A standard steering servo has to be held across the hull of a small field rover, which is built once a year, by a part that stands on two 7 mm posts, 51 apart, each with a 2.9 tapping screw in its top. Taking the point midway between the post tops as datum, the servo's body, 40.4 wide and 20 high, is centred 0.5 above it, with its output pointing ahead; its ears rest on a plane 13 ahead, with four holes 49.5 by 10 apart for 3.5 × 9.5 tapping screws, and the hull's floor is 10 below. The steering arm pushes sideways with up to 31 N, 40 ahead of the datum, and the printed hull's post spacing may be a few tenths out.

The posts stand beside the servo and its ears lie ahead of them, so the part becomes a yoke 8 mm thick with a foot reaching back to each post. The window is open below, and the servo slides up into it before its screws go in. They pass 2.5 mm ears and bite 7 mm into 2.8 mm pilot holes.

The arm's push puts its own 31 N on the right foot and a couple of 31 × 40 / 51 = 24 N on both, which is little for PA12. Printing makes the single piece without tooling.

Each foot has a socket 4 mm deep over its post, so the posts rather than the small screws take the side load. The right socket is round, with 0.2 mm of play. The left one is a slot, 0.6 longer toward the other foot, so it floats 0.4 mm each way and accepts an error in the posts' spacing. Its screw hole is slotted to match.

CAD program (CadQuery, mm):

```python
"""Servo mount. A yoke behind the servo's ears; its feet stand on two posts of the hull, the right one in a round socket and the left one in a slot.

It is drawn where it stands in the rover: ahead is -x, right is +y, up is +z, and the datum midway between the post tops lies at (-60, 0, 34).
"""

from math import acos, cos, sin
import cadquery as cq

SIDES = (-1, 1)  # left, right
PLAY = 0.2  # running play beside a printed face
LEAD = 0.4  # lead-in chamfer
PILOT = {2.2: 1.8, 2.9: 2.3, 3.5: 2.8}  # pilot holes of the tapping screws
CLEAR = {2.2: 2.5, 2.5: 2.8, 2.9: 3.2, 3: 3.4, 4: 4.5, 5: 5.5}  # clearance holes
FLOOR = 22
SKIN = 2
SERVO = dict(long=40.4, wide=20, ears=54.5, ear=2.5, holes=(49.5, 10), hole=4.4, up=10, down=26.7, axis=10.1, collar=11.6, spline=5.9, teeth=25, top=15.4)  # standard servo
SERVO_AT = (-73, SERVO["long"] / 2 - SERVO["axis"], 34.5)
SERVO_SCREWS = [(a * SERVO["holes"][0] / 2, SERVO_AT[2] + b * SERVO["holes"][1] / 2) for a in SIDES for b in SIDES]
SERVO_POSTS, SERVO_POST_Z, SERVO_MOUNT_T = [(-60, s * 25.5) for s in SIDES], 34, 8
SERVO_POST_D, SERVO_FOOT_R, SERVO_SLOT = 7, 4.8, 0.6  # the mount's left foot is slotted by so much, toward the right one


def block(x, y, z):
    """A box between three pairs of coordinates."""
    return cq.Workplane("XY", origin=(x[0], y[0], z[0])).box(x[1] - x[0], y[1] - y[0], z[1] - z[0], centered=False)


def about(middle, half):
    return middle - half, middle + half


def oblong(at, z, d, stretch):
    """A circle drawn out into a slot, along y."""
    return cq.Workplane("XY", origin=(*at, z)).slot2D(d + stretch, d, 90)


def arm(at, radius, root_x, root_radius):
    """The outline of a foot, narrowing from the post to its root in the yoke."""
    px, py = at
    angle = acos((radius - root_radius) / (px - root_x))
    c, s = cos(angle), sin(angle)
    return (
        cq.Workplane("XY", origin=(0, 0, foot[0]))
        .moveTo(root_x - root_radius * c, py - root_radius * s)
        .lineTo(px - radius * c, py - radius * s)
        .threePointArc((px + radius, py), (px - radius * c, py + radius * s))
        .lineTo(root_x - root_radius * c, py + root_radius * s)
        .close()
    )


x, low, top = (SERVO_AT[0], SERVO_AT[0] + SERVO_MOUNT_T), FLOOR + SKIN + 0.5, SERVO_AT[2] + SERVO["wide"] / 2 + 0.25
window, foot, (left, right) = SERVO["long"] / 2 + 0.25, (SERVO_POST_Z - 4, SERVO_POST_Z + 3), SERVO_POSTS
foot_t, socket_d, socket_depth = foot[1] - foot[0], SERVO_POST_D + PLAY, SERVO_POST_Z - foot[0]

# yoke and feet
mount = block(x, about(0, SERVO["holes"][0] / 2 + 4.2), (low, top + 3))
for post in SERVO_POSTS:
    mount = mount.union(arm(post, SERVO_FOOT_R, x[1] - 2, 3.4).extrude(foot_t))
mount = mount.union(oblong(left, foot[0], 2 * SERVO_FOOT_R, SERVO_SLOT).extrude(foot_t))

# round socket on the right post
socket = cq.Workplane("XY", origin=(*right, foot[0]))
mount = (
    mount.cut(socket.circle(socket_d / 2).extrude(socket_depth))
    .cut(socket.circle(socket_d / 2 + LEAD).extrude(LEAD, taper=45))
    .cut(socket.circle(CLEAR[2.9] / 2).extrude(foot_t))
)

# slot on the left post
mount = (
    mount.cut(oblong(left, foot[0], socket_d, SERVO_SLOT).extrude(socket_depth))
    .cut(oblong(left, foot[0], socket_d + 2 * LEAD, SERVO_SLOT).extrude(LEAD, taper=45))
    .cut(oblong(left, foot[0], CLEAR[2.9], SERVO_SLOT).extrude(foot_t))
)

# window and screw holes of the servo
mount = mount.cut(block(x, about(0, window), (low, top)))
screws = cq.Workplane("YZ", origin=(x[0], 0, 0)).pushPoints(SERVO_SCREWS).circle(PILOT[3.5] / 2).extrude(SERVO_MOUNT_T)
mount = mount.cut(screws).faces("<X").edges("%CIRCLE").chamfer(LEAD)

result = mount
```
